A small laser mirror sits on a carrier that a surgeon tilts by a lever, 4.5° each way. It has to move without play and stay where it is left. Your part is the pivot between the carrier and the frame round it; 120 a year.

Datum: the carrier's face, which has an M3 thread through 4 mm of metal. Above it lies a wave washer, 4.3 mm inside and 9 mm outside, which pushes with 27 N when it is held at 0.6 mm height. Next comes the frame's rail, 4 mm thick, with a 4 mm bore. The washer presses carrier and rail apart, and your part holds them together, turning with the carrier. Only 2.2 mm is free above the rail, for anything up to 6 mm across with its top edge bevelled 0.5 mm. Both neighbours are anodised aluminium. The pivot is fitted from above with a screwdriver.

The washer's height sets the friction, so it mustn't depend on how hard the pin is tightened. I make the pin a shoulder screw: it seats on the carrier, and its journal is 4.6 mm long, 0.6 for the washer and 4 for the rail.

The journal is 3.96 mm across in the 4 mm bore. It rubs on a hard anodised surface, so I use 420 stainless steel, turned, hardened and then ground on the journal. A wheel can't grind a sharp corner under the head: a radius of only 0.1 mm left there would meet the bore's edge, 0.02 mm away, and squeeze the washer 0.04 mm below its 0.6. So I put an undercut in that corner, 3.6 mm across and 0.5 mm long, in which the wheel runs out. The rail still has 3.5 mm of ground journal to turn on.

The head is 6 mm across and 2 mm high, with a 0.5 mm bevel, within the 2.2 mm of room. It bears on a ring of 15.7 mm² round the bore, and 27 N press that with only 1.7 MPa. A slot, 1 mm wide and 0.8 mm deep, takes the screwdriver.

Below the shoulder, the M3 end is 4 mm long and doesn't stand out behind the carrier. Its first millimetre is relieved to 2.3 mm, so the shoulder seats flat. The thread goes in with medium threadlocker, as the head rubs to and fro on the rail and could work it loose.

The part in CadQuery (millimetres):

```python
"""Carrier pin. A shoulder screw: it seats on the carrier, z = 0, and its head presses the wave washer through the gimbal's rail."""

import cadquery as cq

LEAD_IN = 0.3
RUN = 0.04
RAIL_T = 4
CARRIER_PIN = 4
SIDE_WAVE = (9, 4.3, 0.6)
UNDERCUT = (3.6, 0.5)       # diameter and length; the grinding wheel runs out in it, under the head

d, top = CARRIER_PIN - RUN, SIDE_WAVE[2] + RAIL_T

# Half the section of the turned piece, as (radius, z)
section = [
    (0, -4), (3 / 2 - LEAD_IN, -4), (3 / 2, -4 + LEAD_IN), (3 / 2, -1),
    (2.3 / 2, -1), (2.3 / 2, 0), (d / 2, 0), (d / 2, top - UNDERCUT[1]),
    (UNDERCUT[0] / 2, top - UNDERCUT[1]), (UNDERCUT[0] / 2, top),
    (6 / 2, top), (6 / 2, top + 2 - 0.5), (6 / 2 - 0.5, top + 2), (0, top + 2),
]

pin = (
    cq.Workplane("XZ")
    .polyline(section)
    .close()
    .revolve(360, (0, 0), (0, 1))
    .faces(">Z")
    .workplane(origin=(0, 0, 0))
    .rect(7, 1)
    .cutBlind(-0.8)
)

result = pin
```
